Inside a crawler's track, a gearmotor drives a mitre pinion through a short coupling shaft. This part carries the pinion's bearing, sets the gear's position and holds the gearhead against turning.

Distances run from the gears' common apex toward the motor:
- Bearing, 6 mm outside, from 5.5 to 8.0 mm. About 4 N of thrust pushes it toward the motor.
- The gear's hub ends at 5.1 mm.
- The surrounding box has a rib with a 9 mm bore, which ends at 9.8 mm; behind it the bore is 10.03 mm.
- Two cone-point screws in the box press on the outside at 11.4 mm, tightened to 0.1 Nm.
- The coupling is 5 mm across from 9.3 to 16.3 mm. Its set screw, at 13.55 mm, stands 0.3 mm out of it and needs a key from the side.
- Gearhead face at 19.1 mm. Two M1.6 studs stand 2 mm out of it, 7 mm apart.
- Motor torque: 47 mNm at stall.
- Make 30 a year.

Gear mesh depends on one distance, from apex to bearing, so that distance should come from one solid stop. I make a stepped sleeve: an 8.8 mm nose passes through the rib, and the shoulder to 10 mm lies against it at 9.8 mm. Nose, shoulder, 10 mm body and bearing seat are turned in one set-up in 6061, so they run true to each other. It is the body, in its 10.03 mm bore, that centres the gear; the nose has 0.1 mm of play all round.

Behind the bearing a 1 mm lip with a 5.2 mm hole takes the thrust. The rest is bored to 6.5 mm, which clears the coupling by 0.75 mm and the rim of its set screw by 0.34 mm, and leaves a 1.75 mm wall under the box's screws.

The rear end lies on the gearhead's face. A slot across it, 2 mm wide and 2.5 mm deep, takes both studs. At stall each stud pushes with 47/7 = 6.7 N, which the slot's flanks bear easily. A 2.2 mm hole in the side lets the key reach the set screw.

The model, in CadQuery:

```python
"""Pinion housing. It lies against the rib of the motor box, which sets the pinion's mounting distance. The gearhead lies against it, with its studs in the slot."""

import cadquery as cq

EDGE, LEAD_IN = 0.2, 0.3
PRESS = 0.02
AXLE_Y = 25  # from the track's middle to the gears' apex; RIB_END, ENCODER_END and MOTOR_FACE are counted from that middle
BOX = 13
RIB_END = -15.2
SIDE_T = 2
SIDE_LIP = 0.5
SIDE_HOLE = 5.2
SIDE_X = BOX / 2 + SIDE_T
ENCODER_END = 36.5
MOTOR_D, GEARHEAD_L, MOTOR_L, ENCODER_L = 10, 17.2, 17, 8.2
MOTOR_FACE = ENCODER_END - ENCODER_L - MOTOR_L - GEARHEAD_L
OUTPUT_L = 7.5
OUTPUT_FLAT_L = 3.9
STUD_SLOT_W = 2
STUD_SLOT_DEPTH = 2.5
BEARING_D = 6
BEARING_W = 2.5
BEARING_X, BEARING_SEAT = SIDE_X - SIDE_LIP - BEARING_W, BEARING_D - PRESS / 2
NOSE_D, HOUSING_LIP, HOUSING_BORE, ACCESS_D = 8.8, 1, 6.5, 2.2  # the pinion's housing


def turned(profile):
    """A solid of revolution about Z from (diameter, z) corners."""
    return cq.Workplane("XZ").polyline([(d / 2, z) for d, z in profile]).close().revolve(360, (0, 0, 0), (0, 1, 0))


RIB_Z, MOTOR_Z, BEARING_BACK = AXLE_Y + RIB_END, AXLE_Y + MOTOR_FACE, BEARING_X + BEARING_W
MUFF_SCREW_Z = MOTOR_Z - OUTPUT_L + OUTPUT_FLAT_L / 2


def pinion_housing_profile():
    return [(NOSE_D - 2 * LEAD_IN, BEARING_X), (NOSE_D, BEARING_X + LEAD_IN), (NOSE_D, RIB_Z), (MOTOR_D - 2 * EDGE, RIB_Z), (MOTOR_D, RIB_Z + EDGE), (MOTOR_D, MOTOR_Z)]


lip = BEARING_BACK + HOUSING_LIP
housing = turned([*pinion_housing_profile(), (HOUSING_BORE, MOTOR_Z), (HOUSING_BORE, lip), (SIDE_HOLE, lip), (SIDE_HOLE, BEARING_BACK), (BEARING_SEAT, BEARING_BACK),
                  (BEARING_SEAT, BEARING_X + LEAD_IN), (BEARING_SEAT + 2 * LEAD_IN, BEARING_X)])
access = cq.Workplane("YZ", origin=(0, 0, MUFF_SCREW_Z)).circle(ACCESS_D / 2).extrude(MOTOR_D / 2)
stud_slot = cq.Workplane("XY", origin=(0, 0, MOTOR_Z)).rect(STUD_SLOT_W, 2 * MOTOR_D).extrude(-STUD_SLOT_DEPTH)

result = housing.cut(access).cut(stud_slot)
```
